Needed: 6,000 a year, three to each grapple for a model excavator. They hold the two side plates of its head parallel and in line, and the excavator's arm sits among them.

- The plates' inner faces are 25 mm apart.
- Each plate has a 5 mm round socket, 1 mm deep. The paint stops at the socket's edge, so the face round it is slightly uneven.
- An M3x6 cap screw through each socket's floor enters the part by 5 mm.
- The flat side of the arm passes 2.9 mm from the part's axis.
- A load on one outer tine can push the plates past each other with about 50 N.
- The grapple works outdoors in wet sand.

The arm leaves a radius of 2.9 mm, so I make the body 5.5 mm in diameter, which clears it by 0.15 mm. The part is round and tapped at both ends, a plain lathe job in free-cutting steel, plated afterwards with 5 µm of passivated zinc-nickel. Blackening keeps rust off only while its oil lasts, and wet sand soon takes that; plain zinc that thin is meant for dry rooms. The plating adds 0.01 mm to the diameters and to the length, so the lathe leaves them that much smaller: the sizes here and in the model are those of the plated part. The plating also takes 0.02 mm from the pitch diameter of the threads, so they are tapped to 6G, which is wider by just that.

What sets the plates apart is the 27 mm length over the spigots, which bottom on the bare socket floors. The larger diameter is only 24.6 mm long, so its shoulders stay 0.2 mm off the painted faces. Without that gap, uneven paint could tilt the plates.

The spigots are 4.95 mm in diameter, with a 0.3 mm chamfer to find the socket. A screw enters by 5 mm; I give it 5.5 mm of full thread and drill 9 mm deep so that the tap has room to run out.

The part in FreeCAD (millimetres):

```python
"""Standoff, measured over its zinc-nickel plating; the threads are tapped to 6G to leave room for it."""

import math
import FreeCAD as App
import Part
from FreeCAD import Vector

LEAD_IN = 0.3           # chamfer on the end of a spigot
SLIP = 0.05             # comes off each spigot
M3 = 3
M3_PITCH = 0.5
M3_DRILL = 2.5
CAP_THREAD, CAP_DRILL = 5.5, 9      # full thread, and the tap drill with the run-out of DIN 76-1
CAP_TAP = CAP_THREAD + 3 * M3_PITCH     # to the tip of the tap's lead
HEAD_GAP = 25           # between the plates
SOCKET_D, SOCKET_DEPTH = 5, 1       # in the plates' inner faces: the cross members' spigots bottom in them, and line up the pin holes
RELIEF = 0.2            # between a spigot's shoulder and the painted face round its socket
MEMBER_L = HEAD_GAP + 2 * SOCKET_DEPTH
STANDOFF_D = 5.5


def spigot(d, length):
    """A plain round about the origin, with a lead-in at each end."""
    round_bar = Part.makeCylinder(d / 2, length, Vector(0, 0, -length / 2))
    return round_bar.makeChamfer(LEAD_IN, [e for e in round_bar.Edges if isinstance(e.Curve, Part.Circle)])


def tapped_ends():
    """The blind M3 holes in both ends of a cross member, to be taken away: thread, tap drill, drill point."""
    r, core, point = M3 / 2, M3_DRILL / 2, M3_DRILL / 2 / math.tan(math.radians(59))
    z = -MEMBER_L / 2
    hole = Part.makeCone(r + 0.1, r, 0.1, Vector(0, 0, z)).multiFuse([
        Part.makeCylinder(r, CAP_TAP - 0.1, Vector(0, 0, z + 0.1)),
        Part.makeCylinder(core, CAP_DRILL - CAP_TAP, Vector(0, 0, z + CAP_TAP)),
        Part.makeCone(core, 0, point, Vector(0, 0, z + CAP_DRILL)),
    ])
    return hole.fuse(hole.mirror(Vector(0, 0, 0), Vector(0, 0, 1)))


body_l = HEAD_GAP - 2 * RELIEF
standoff = Part.makeCylinder(STANDOFF_D / 2, body_l, Vector(0, 0, -body_l / 2))
standoff = standoff.fuse(spigot(SOCKET_D - SLIP, MEMBER_L))
standoff = standoff.cut(tapped_ends()).removeSplitter()

result = standoff
Part.show(result)
```
